- Carries the six wire loops of a mixer whip and hooks them onto the mixer's shaft. A wet hand grips it.
- Datum: centre of its top face; depths run down the axis.
- Shaft: 12.7 mm, clockwise from above, with one 4.8 mm pin reaching 12.7 mm from the axis. The shaft ends 15 mm below the pin. A sprung washer bears on the top face, 8 mm above the pin when free, 16 mm at most.
- Fitting: a quarter turn or less; release needs a push of 3 mm or more.
- Wires: twelve ends of 2.0 mm hard spring wire, every 30°, running outward and down at 45°. End centres are 11.5 mm from the axis, 19.9 mm deep. Each is straight for 18 mm and has an outward-facing notch, 1.5 mm long and 0.2 mm deep, 5 mm from its end.
- Loads: 1 N·m drive; 200 N pull on any wire.
- Food, dishwasher; water must drain.
- 100,000 a year.

The wires have to be locked by moving the hub's own metal into their notches, so I use annealed 304. It is ductile and needs no coating. The hub is turned from 40 mm bar, then milled, drilled, polished and passivated.

Twelve blind holes of 2.05 mm follow the wires. The skirt is a 45° cone parallel to them, which leaves an even 1.35 mm wall for the punch. Each dimple, 0.5 mm deep, pushes a lug into the notch below. The 200 N pull still needs a test.

The 12.8 mm bore runs through and drains. A 5.5 mm groove admits the pin, and a window in the neck's back opens the rest of the track for washing. The pin turns 60° and rises behind a lip that takes about a 4 mm push to clear. Drive torque presses it against the track's closed end. The flange bridges the groove and keeps the top a closed ring. Below it, the 28 mm neck is the grip. A sharp window rim there can cut a wet hand, so the rim is broken by 0.3 mm all round once the window is milled, before the hub is polished. The program notes this break but doesn't model it.

CAD program (FreeCAD, mm):

```python
"""Hub."""

import FreeCAD as App
import Part
from FreeCAD import Vector
from math import cos, radians, sin, tan

WIRE_D = 2
LEG_ANGLE = 45  # of the wires' legs and the skirt's cone, from the axis
HUB_H, FOOT_D = 29, 31
FLANGE_D, FLANGE_H, EDGE_R = 34, 5, 0.3
NECK_D, NECK_DEPTH, FILLET_R = 28, 19, 1
SKIRT_D = 40.6  # over the sharp corner; the rounded rim is 39.5 across
BORE_D, LEAD_IN = 12.8, 0.5  # through bore with chamfered mouths
TRACK_W, TRACK_REACH = 5.5, 14.5  # width of the pin's track, and the entry groove's reach from the axis
SEAT_DEPTH = 10  # of the seat's centre, which lies toward the hub's own +y
LIP, LIP_W, LIP_R = 4, 4, 1  # how far the pin dips under the lip to reach the seat; the lip's width and corners
LOCK_TURN = 60  # from the entry groove to the seat
WINDOW_FLOOR = 3.5  # from the axis; so deep that no skin is left over the entry groove
ENDS = 12
HOLE_INSET = 2.4  # from the skirt's cone to the wire's axis
HOLE_D, HOLE_DEPTH, DRILL_POINT = 2.05, 10, 118  # the wire holes as drilled
DIMPLE_AT, DIMPLE_DEPTH, PUNCH_R = 5, 0.5, 1.5  # from the rim up the cone; made by a ball-ended punch
SWELL_D, SWELL_H, SWELL_R = 2.4, 0.15, 1  # the ring of metal that rises round a dimple
NOTCH_L, NOTCH_DEPTH = 1.5, 0.2  # a square-shouldered notch in each wire end; the punch drives the hole's wall into it as a lug
SIN, COS = sin(radians(LEG_ANGLE)), cos(radians(LEG_ANGLE))
RIM_DEPTH = NECK_DEPTH + (SKIRT_D - NECK_D) / 2 * COS / SIN
TRACK_R = TRACK_W / 2
ENTRY_ANGLE, ENTRY_L = 90 + LOCK_TURN, TRACK_REACH - TRACK_R
PASSAGE_DEPTH = SEAT_DEPTH + LIP
LIP_DEPTH, ENTRY_DEPTH = PASSAGE_DEPTH - TRACK_R, PASSAGE_DEPTH + TRACK_R
MOUTH = App.Placement(
    Vector(SKIRT_D / 2 - HOLE_INSET * COS, 0, -RIM_DEPTH - HOLE_INSET * SIN),
    App.Rotation(Vector(COS, 0, SIN), Vector(0, -1, 0), Vector(SIN, 0, -COS)),
)
# Points in the mouth's frame: z runs out along the wire, x toward the skirt's cone
DIMPLE = Vector(HOLE_INSET - DIMPLE_DEPTH + PUNCH_R, 0, -DIMPLE_AT)
SWELL = Vector(HOLE_INSET + SWELL_H - SWELL_R, 0, -DIMPLE_AT)
NOTCH = Vector(WIRE_D / 2 - NOTCH_DEPTH, 0, -DIMPLE_AT)  # its floor
HOLE_END = Vector((HOLE_D - WIRE_D) / 2, 0, -HOLE_DEPTH)  # the lug presses the wire against the far side of its hole
AXIS = Vector(0, 0, 1)


def wire_hole(staked):
    """The room for one wire end: as drilled, or with the lug that stands in the wire's notch."""
    r = HOLE_D / 2
    tip = -r / tan(radians(DRILL_POINT / 2))
    points = [HOLE_END + Vector(x, 0, z) for x, z in ((0, tip), (r, 0), (r, HOLE_DEPTH), (0, HOLE_DEPTH), (0, tip))]
    hole = Part.Face(Part.makePolygon(points)).revolve(HOLE_END, AXIS, 360)
    if staked:
        lug = Part.makeBox(r, WIRE_D, NOTCH_L, NOTCH - Vector(0, WIRE_D / 2, NOTCH_L / 2))
        hole = hole.cut(lug)
    return hole


def bend(x, z, r, start, end):
    """Start, middle and end of an arc round (x, z) on the window's floor."""
    return [
        Vector(x + r * cos(radians(a)), WINDOW_FLOOR, z + r * sin(radians(a)))
        for a in (start, (start + end) / 2, end)
    ]


staked = True

hole = wire_hole(staked)
profile = [
    (BORE_D / 2, 0), (BORE_D / 2, -HUB_H), (FOOT_D / 2, -HUB_H), (SKIRT_D / 2, -RIM_DEPTH),
    (NECK_D / 2, -NECK_DEPTH), (NECK_D / 2, -FLANGE_H), (FLANGE_D / 2, -FLANGE_H), (FLANGE_D / 2, 0),
    (BORE_D / 2, 0),
]
hub = Part.Face(Part.makePolygon([Vector(x, 0, z) for x, z in profile])).revolve(Vector(0, 0, 0), AXIS, 360)
for d, radius in ((SKIRT_D, FILLET_R), (NECK_D, FILLET_R), (FLANGE_D, EDGE_R)):
    edges = [e for e in hub.Edges if isinstance(e.Curve, Part.Circle) and abs(e.Curve.Radius - d / 2) < 1e-6]
    hub = hub.makeFillet(radius, edges)

# Entry groove for the pin
sides = Part.makePolygon([
    Vector(ENTRY_L, TRACK_R, 0), Vector(0, TRACK_R, 0), Vector(0, -TRACK_R, 0), Vector(ENTRY_L, -TRACK_R, 0),
])
end = Part.Arc(Vector(ENTRY_L, -TRACK_R, 0), Vector(TRACK_REACH, 0, 0), Vector(ENTRY_L, TRACK_R, 0))
groove = Part.Face(Part.Wire(sides.Edges + [end.toShape()])).extrude(Vector(0, 0, -ENTRY_DEPTH))
hub = hub.cut(groove.rotated(Vector(0, 0, 0), AXIS, ENTRY_ANGLE))
ends = [f for f in hub.Faces if min(abs(f.CenterOfMass.z), abs(f.CenterOfMass.z + HUB_H)) < 1e-6]
mouths = [e for f in ends for w in f.Wires if not w.isSame(f.OuterWire) for e in w.Edges]
hub = hub.makeChamfer(LEAD_IN, mouths)

# A window in the back of the neck lays the groove open and forms passage, lip and seat; its rim is broken by 0.3 all round after milling (not modelled)
lip_x = -TRACK_R - LIP_W
top = Vector(-FLANGE_D / 2, WINDOW_FLOOR, -FLANGE_H)
bottom = Vector(-FLANGE_D / 2, WINDOW_FLOOR, -ENTRY_DEPTH)
outline, last = [], top
for points in (
    bend(lip_x - TRACK_R, -FLANGE_H - TRACK_R, TRACK_R, 90, 0),
    bend(lip_x + LIP_R, -LIP_DEPTH + LIP_R, LIP_R, 180, 270),
    bend(-TRACK_R - LIP_R, -LIP_DEPTH + LIP_R, LIP_R, 270, 360),
    bend(0, -SEAT_DEPTH, TRACK_R, 180, 0),
    bend(0, -PASSAGE_DEPTH, TRACK_R, 0, -90),
):
    outline += [Part.LineSegment(last, points[0]), Part.Arc(*points)]
    last = points[-1]
outline += [Part.LineSegment(last, bottom), Part.LineSegment(bottom, top)]
window = Part.Face(Part.Wire([c.toShape() for c in outline])).extrude(Vector(0, FLANGE_D / 2, 0))
hub = hub.cut(window).removeSplitter()

# Wire holes, each staked by a dimple over it
swell = Part.makeTorus(SWELL_D / 2, SWELL_R, SWELL, Vector(1, 0, 0))
dimple = Part.makeSphere(PUNCH_R, DIMPLE)
for i in range(ENDS):
    place = App.Placement(Vector(0, 0, 0), App.Rotation(AXIS, 360 / ENDS * i)) * MOUTH
    if staked:
        swell.Placement = place
        dimple.Placement = place
        hub = hub.fuse(swell).cut(dimple)
    hole.Placement = place
    hub = hub.cut(hole)

result = hub
Part.show(result)
```
